A 1.2 tonne machine is rolled about on six swivel casters, and each one needs a seat on the frame. The frame member above is an 80 mm square steel tube, 5 mm wall, with 8 mm corners, so its flat underside is only 64 mm wide.

The caster's top plate is 4 mm thick and measures 85 mm across the tube by 100 mm along it. Its holes are 60 mm apart across and 80 mm along, centred on the tube, for M8 x 12 screws driven from below. The wheel trails 45 mm off the swivel axis and may point any way. On an uneven floor one caster can carry 600 kg. An owner must be able to change a caster with a hex key. We need 600 seats a year.

The tube's 5 mm wall is thin for M8 threads, and its flat is narrower than the caster. A separate plate solves both: 90 x 110 x 10 mm in S235, laser-cut, tapped and welded to the tube.

It covers the whole caster plate, with 2.5 mm to spare across and 5 mm along. The screws pass 4 mm of caster plate and hold in 8 mm of thread, one full diameter, and no nut has to be reached from above.

The worst case is the wheel trailing sideways. The 5.9 kN then presses near the caster plate's edge, 42.5 mm from the centre, while the tube's flat ends at 32 mm. Bending in the pad is 5900 × 10.5 = 62 N m. Less two thread holes the width is 94 mm, and 62,000 / (94 × 10² / 6) gives about 40 MPa. That leaves ample room for bumps.

CAD program (CadQuery, mm):

```python
"""Caster pad."""

import cadquery as cq

CASTER_BOLTS = (60, 80)
CASTER_PAD = (90, 110, 10)

pad = (
    cq.Workplane("XY")
    .box(*CASTER_PAD, centered=(True, True, False))
    .edges("|Z")
    .fillet(5)
    .faces(">Z")
    .workplane(origin=(0, 0, CASTER_PAD[2]))
    .rarray(CASTER_BOLTS[0], CASTER_BOLTS[1], 2, 2)
    .hole(8)
)

result = pad
```
